- Purpose: seat two rail carriages under one end of a welded crossbeam, which runs to and fro on two rails 1640 apart.
- Datum: the middle of the front carriage. The second one sits 415 behind it on the same rail.
- Each carriage is 112 long and 100 wide, with four M10 threads at 62 along and 82 across the rail.
- The crossbeam's floor is a 16 mm steel plate. Its underside lies 16 above the carriages' tops, and it has holes in line with the threads.
- An oil elbow rises past the outer end of each carriage. Its near face is 57 from that carriage's middle.
- All four carriage seats of the crossbeam must lie in one plane after welding.
- Load on each carriage: about 2.7 kN up or down at peak thrust (9.9 kN x 225 from screw to centre of mass / 415 / 2), plus weight, mostly on the front one.
- 200 a year.

Welding pulls a 16 mm floor out of flat, and four carriages on two rails would then bind. The pad gives the mill something to cut. It is S235 plate, welded under the floor with stock on its lower face. That face is milled after stress relief, together with the other pad, down to the 16 that fills the gap.

One pad serves both carriages, so their seats are one continuous face. It is 415 + 112 = 527 long and ends flush with the carriages' outer ends. That leaves 1 to each oil elbow; a longer pad would hit them. It is 112 wide, 6 more than the carriage on each side.

Eight plain holes of 11 follow the carriages' threads. The M10 screws go down through floor and pad, 32 of steel in all, so the pad needs no threads.

The part in build123d (millimetres):

```python
"""Block pad.

x runs back along the rail from the crossbeam's front edge; the front carriage's middle, the brief's datum, lies at x = 240.
z runs up from the rail's foot; the carriages' tops lie at z = 48.
"""

import math
from typing import NamedTuple
from build123d import *

CUT = Mode.SUBTRACT
HERE = Location()
FACING = {"+Z": HERE, "-Z": Rot(180, 0, 0), "+X": Rot(0, 90, 0), "-X": Rot(0, -90, 0), "+Y": Rot(-90, 0, 0), "-Y": Rot(90, 0, 0)}


class Screws(NamedTuple):
    """A pattern of like screws. Each seat lies under a head, its z pointing out of the work."""
    kind: str
    d: int
    length: int
    seats: list


def screws(d, length, facing, points, kind="Cap screw"):
    return Screws(kind, d, length, [Pos(*p) * FACING[facing] for p in points])


def grid(xs, ys, zs):
    return [(x, y, z) for x in xs for y in ys for z in zs]


def pair(pitch, middle=0):
    return middle - pitch / 2, middle + pitch / 2


CLEAR = {4: 4.5, 5: 5.5, 6: 6.6, 8: 9, 10: 11, 12: 13.5, 16: 17.5}
COUNTERBORE = {4: 8, 5: 10, 6: 11, 8: 14, 10: 17.5, 12: 20, 16: 26}
FLOOR_T = 16
Y_BLOCK_X = (240, 655)


class Rail(NamedTuple):
    """A profile rail with its block, to the catalogue."""
    w: float
    h: float
    length: int
    top: float
    gap: float
    block_w: float
    block_l: float
    holes: tuple


RAIL = {"Y": Rail(34, 29, 1840, 48, 7.5, 100, 112, (62, 82)), "X": Rail(28, 26, 3360, 45, 6, 60, 98, (40, 40))}  # rail 35 flanged, rail 30 square
BLOCK_SCREWS = {"Y": screws(10, 45, "+Z", grid(*map(pair, RAIL["Y"].holes), [RAIL["Y"].top + 2 * FLOOR_T])),
                "X": screws(8, 20, "+Z", grid(*map(pair, RAIL["X"].holes), [RAIL["X"].top + 11]))}


def sketch_plane(axis, at):
    return {"X": Plane.YZ.offset(at), "Y": Plane.XZ.offset(-at), "Z": Plane.XY.offset(at)}[axis]


def push(face, axis, start, end, mode=Mode.ADD, at=HERE):
    extrude((sketch_plane(axis, start) * face).moved(at), end - start, getattr(Axis, axis).located(at).direction, mode=mode)


def corner(a, b, c):
    """Unit ways into and out of the corner b, and the angle by which the path turns left there."""
    u, v = (Vector(b[:2]) - Vector(a[:2])).normalized(), (Vector(c[:2]) - Vector(b[:2])).normalized()
    return u, v, math.atan2(u.cross(v).Z, u.dot(v))


def outline(points):
    """The face within points (u, v) or (u, v, corner radius)."""
    runs = []
    for a, b, c in zip(points[-1:] + points[:-1], points, points[1:] + points[:1]):
        p, radius = Vector(b[:2]), b[2] if len(b) > 2 else 0
        u, v, turn = corner(a, b, c)
        leg = radius * math.tan(abs(turn) / 2)
        runs.append([p - u * leg, p + (v - u).normalized() * (radius / math.cos(turn / 2) - radius), p + v * leg] if radius else [p])
    arcs = [Edge.make_three_point_arc(*run) for run in runs if len(run) == 3]
    lines = [Edge.make_line(a[-1], b[0]) for a, b in zip(runs, runs[1:] + runs[:1]) if (a[-1] - b[0]).length > 1e-6]
    return Face(Wire(arcs + lines))


def rect(u0, u1, v0, v1, radius=0):
    return [(u0, v0, radius), (u1, v0, radius), (u1, v1, radius), (u0, v1, radius)]


def prism(axis, points, start, end, mode=Mode.ADD, at=HERE):
    """Extrudes an outline along an axis. Its points are (y, z) for X, (x, z) for Y and (x, y) for Z."""
    push(outline(points), axis, start, end, mode, at)


def block(xs, ys, zs, mode=Mode.ADD, at=HERE):
    prism("Z", rect(*xs, *ys), *zs, mode, at)


def bores(places, d, start, end, mode=CUT):
    """Holes along the z of each place."""
    add([Solid.make_cylinder(d / 2, end - start, Plane.XY.offset(start)).moved(at) for at in places], mode=mode)


def seats(pattern, places):
    return [at * seat for at in places or [HERE] for seat in pattern.seats]


def drill(pattern, *places, sink=0, series=CLEAR):
    """Clearance holes for a screw pattern at each place, counterbored as far as sink above the seat."""
    bores(seats(pattern, places), series[pattern.d], -pattern.length, 0)
    if sink:
        bores(seats(pattern, places), COUNTERBORE[pattern.d], 0, sink)


r = RAIL["Y"]
with BuildPart() as part:
    block((Y_BLOCK_X[0] - r.block_l / 2, Y_BLOCK_X[1] + r.block_l / 2), pair(r.block_w + 12), (r.top, r.top + FLOOR_T))
    drill(BLOCK_SCREWS["Y"], *[Pos(x, 0) for x in Y_BLOCK_X])  # flange block 35 table

result = part.part
```
